- Inner pivot of a walking robot's hip, opposite the driven side: two per robot, 60,000 a year.
- Distances are from the robot's middle plane, along the hip axis.
- The pelvis has a wall from 2.3 to 3.8 mm, with a slot 6.5 mm wide, open at the top and round at the bottom. The pivot slides down it and does not turn; another part then shuts the slot.
- The leg's wall runs from 4.2 to 6.7 mm, with an 8.22 mm bearing hole. The leg swings 90° forward and 30° back.
- A lead's plug needs a 4.6 mm round way through the pivot. Leads turn at the middle plane, so keep 1 mm from it.
- Room inside the leg: 10.5 mm across, to 10 mm from the middle plane. The pivot is fitted from there.
- Standing on one leg loads it with 8 N. A child who pulls the leg sideways must not draw it out; the robot weighs 7 N.

It must be a bearing, a cable way and a tie at once, so it becomes a hollow spool. Acetal runs dry against the leg's plastic and moulds well; the mould splits along the axis to form the groove.

The 6.4 mm groove, 1.8 mm wide, drops over the slotted wall. An 8 mm collar, 1 mm thick, lies behind that wall, and a 10 mm head, 1.2 mm thick, lies inside the leg. A sideways pull passes from leg to head, through the spool to the collar, and into the pelvis.

Between them the 8 mm journal carries the leg with 0.22 mm of play. On one leg the pressure is 8 / (8 x 2.5) = 0.4 MPa, which is low for acetal.

The bore starts at 4.6 mm and widens slightly toward the head. That leaves about 0.9 mm of wall under the groove, the thinnest place. Chamfers at the inner end ease the spool through the leg's wall.

The part in CadQuery (millimetres):

```python
"""Hip idler. Its axis is z, with the robot's middle plane at z = 0. The prong is the slotted part of the pelvis, between the legs."""

import math
import cadquery as cq

LEG_X = 19
DRAFT = 0.6
GAP = 0.4
SEAT_PLAY = 0.1
LEAD_IN = 0.3
PLUG_WAY = 4.6


def tan(angle):
    return math.tan(math.radians(angle))


BUSH_D = 6.4
BUSH_BORE = PLUG_WAY
LEG_HALF = 14.8
PRONG_HALF = LEG_X - LEG_HALF - GAP
PRONG_WALL, HIP_JOURNAL_D, HIP_JOURNAL_LENGTH, HIP_HEAD_D, HIP_HEAD_THICK, HIP_COLLAR_THICK = 1.5, 8, 2.5, 10, 1.2, 1.0

bore, groove, journal, head = BUSH_BORE / 2, BUSH_D / 2, HIP_JOURNAL_D / 2, HIP_HEAD_D / 2
inner, outer, under = PRONG_HALF - PRONG_WALL - SEAT_PLAY, PRONG_HALF + GAP / 2, PRONG_HALF + GAP + HIP_JOURNAL_LENGTH + SEAT_PLAY
tip, top = inner - HIP_COLLAR_THICK, under + HIP_HEAD_THICK

idler = (
    cq.Workplane("XZ")
    .polyline([
        (bore + 0.4, tip), (journal - LEAD_IN, tip), (journal, tip + LEAD_IN), (journal, inner),
        (groove, inner), (groove, outer), (journal, outer), (journal, under), (head, under), (head, top),
        (bore + (top - tip) * tan(DRAFT), top), (bore, tip + 0.4),
    ])
    .close()
    .revolve(360, (0, 0, 0), (0, 1, 0))
)

result = idler
```
